The user sets the flame of a camping stove by turning a shaft at its right side, often with cold or wet fingers. Design the knob.

From the end of the fixed sleeve, 5.6 in diameter, the turning shaft stands out 6.3. It is 3.9 in diameter and has a flat along its last 4, at 1.3 from the axis. The knob must not rub on the sleeve.

One turn moves the wick 32 mm, and the user should be able to set it to about 1 mm. The wick drags with up to 10 N at a radius of 5.1. Somebody may force the knob with 0.5 N m, and it can be knocked with 50 N. It has to come off with a hex key if it needs replacing. We build 1,000 stoves a year, with one knob each.

Fine setting and light turning both ask for diameter. At 19 mm, 1 mm of wick is 1.9 mm at the rim, and the drag of 51 N mm needs only 5.4 N there.

The knob is turned from brass C360 bar, which doesn't rust and needs no paint. The rim is knurled for wet fingers, with 0.5 chamfers at both edges.

It is 6.5 thick. A blind bore, 4.0 wide and 5.3 deep, takes the shaft and leaves a closed front. Pushed home on the shaft's end, the knob stands 1 clear of the sleeve, so no gauge is needed to place it. A radial M3 hole at half thickness takes a set screw onto the flat; this holds against forcing and lets go with a small key.

The model, in CadQuery:

```python
"""Wick knob."""

import cadquery as cq

M3 = 3
EDGE = 0.5
PLAY = 0.1
SHAFT_D = 3.9
KNOB_D = 19
KNOB_H = 6.5
KNOB_BORE = 5.3

knob = (
    cq.Workplane("XY")
    .circle(KNOB_D / 2)
    .extrude(KNOB_H)
    .edges("%CIRCLE")
    .chamfer(EDGE)
    .faces("<Z")
    .workplane()
    .hole(SHAFT_D + PLAY, KNOB_BORE)
)

# set screw
screw = cq.Workplane("XZ", origin=(0, 0, KNOB_H / 2)).circle(M3 / 2).extrude(-KNOB_D)

result = knob.cut(screw)
```
